Leg of a portal that carries two hoisting ropes over the bow of a barge.

- Heights are from the leg's lower end. A 20 mm plate with the pivot eyes closes that end, and another closes the top at 2,690 mm. Each plate has a 28 mm hole in its middle.
- Above the top plate a head box carries on the leg's outline. A crosstube of 220 mm diameter lands on the box's side, its axis 10 mm forward of the leg's middle, and needs room for a weld all round.
- A stay is pinned to lugs on the aft face at 2,425 mm.
- With the winches stalled, each leg takes about 42 kN down and 16 kN aft, the latter at 2,955 mm, and the crosstube's end bends it sideways with up to 24 kN m.
- Spray and rain; repainting only every few years.
- 12 a year.

The crosstube sets the fore-and-aft width. Its front edge lies 10 + 110 = 120 mm ahead of the leg's middle, so a 250 mm section leaves 5 mm there for the weld.

Across the barge the leg must resist the 24 kN m. A 250 × 150 × 8 hollow section has a modulus of about 300,000 mm³ that way, which gives 80 MPa. The 42 kN adds about 7 MPa over some 6,000 mm². The aft pull acts 0.53 m above the stay, and its 8.5 kN m over about 400,000 mm³ adds 21 MPa. S355 has ample reserve for a jerk on the ropes.

A closed section suits the job because it resists twist, offers flat faces for the stay's lugs and has little outside surface to paint. It is stock tube sawn square to 2,690 mm. I put no holes in its walls, since the leg and the head box vent and drain downward through the 28 mm holes in the two end plates.

CAD program (FreeCAD, mm):

```python
"""Post."""

import FreeCAD as App
import Part
from FreeCAD import Vector

POST = (250, 150, 8)
POST_FROM = 390
POST_TO = 3080


def rounded_bar(w, h, radius, length):
    """Bar along z with rounded corners, centred on the z axis."""
    bar = Part.makeBox(w, h, length, Vector(-w / 2, -h / 2, 0))
    corners = [
        e for e in bar.Edges
        if abs(e.BoundBox.ZLength - length) < 0.001
        and e.BoundBox.XLength < 0.001
        and e.BoundBox.YLength < 0.001
    ]
    return bar.makeFillet(radius, corners)


def hollow_section(size, length):
    """Cold-formed hollow section along z."""
    w, h, wall = size
    outer = rounded_bar(w, h, 2 * wall, length)
    inner = rounded_bar(w - 2 * wall, h - 2 * wall, wall, length)
    return outer.cut(inner)


result = hollow_section(POST, POST_TO - POST_FROM)
Part.show(result)
```
